A lathe tool with a shank 16 mm wide and 25 high is clamped on a loose steel ring by an M12 screw from above, and this part takes the screw's reaction, up to 10,000 N, down to a T-nut in the slide, so that one screw fixes tool, ring and nut together. Measured from the ring's top face, the work's centre lies 30 mm up; the ring is 26 mm high, with a recess 36.2 mm across and 14 deep and a 21 mm bore below it, the nut's M20 thread runs from 28 to 49 mm down, and the T-slot's floor is at 50. Cutting loads the tool with 5,000 N downward, chips and coolant fall on everything, and 300 lathes a year need one each.

The tool must press on the ring and not on the post, or the screw's force would stay inside the post and the T-nut would remain loose. The window therefore begins 6 mm below the ring's top. The shank and its packing rest on the ring, and tightening the screw pulls the post and the nut up.

The window is 17 mm wide for the 16 mm shank and reaches 62 mm above the ring. That leaves height for packing, which brings the tool to centre. Above it, 22 mm of M12 thread take the screw.

The body is 36 mm across and sits in the ring's recess with 0.2 mm of play, so it is held sideways but can be turned to set the tool's angle. Its M20 stem ends 48 mm below the ring's top, 2 mm clear of the slot's floor.

The pull gives 10,000 N / 245 mm² = 41 N/mm² in the M20 thread and 10,000 / 429 = 23 beside the window. C45 is ample. The post is turned, the window milled and the surface blackened.

CAD program (FreeCAD, mm):

```python
"""Toolpost."""

import math

import FreeCAD as App
import Part
from FreeCAD import Vector

UP = Vector(0, 0, 1)

POST_RING_H = 26
POST_H = 84
POST_SUNK = 14
POST_WINDOW = (-6, 62)

# the shoulder corner is rounded in the profile
radius = 20
corner = Vector(18, 0, POST_H - 16)
top = Vector(13, 0, POST_H)
turn = math.atan2(corner.x - top.x, top.z - corner.z)
centre = corner - Vector(radius, 0, radius * math.tan(turn / 2))
arc_start, arc_middle, arc_end = [
    centre + Vector(math.cos(a), 0, math.sin(a)) * radius for a in (0, turn / 2, turn)
]

lower = Part.makePolygon([
    top,
    Vector(0, 0, POST_H),
    Vector(0, 0, -POST_RING_H - 22),
    Vector(10, 0, -POST_RING_H - 22),
    Vector(10, 0, -POST_SUNK),
    Vector(18, 0, -POST_SUNK),
    arc_start,
])
shoulder = Part.Arc(arc_start, arc_middle, arc_end).toShape()
taper = Part.makeLine(arc_end, top)
profile = Part.Face(Part.Wire(lower.Edges + [shoulder, taper]))
post = profile.revolve(Vector(0, 0, 0), UP, 360)

window = Part.makeBox(40, 17, POST_WINDOW[1] - POST_WINDOW[0], Vector(-20, -8.5, POST_WINDOW[0]))
window = window.makeFillet(5, [e for e in window.Edges if e.BoundBox.XLength > 39])
post = post.cut(window)

bore = Part.makeCylinder(6, POST_H - 60, Vector(0, 0, 60), UP)
post = post.cut(bore)

result = post.removeSplitter()
Part.show(result)
```
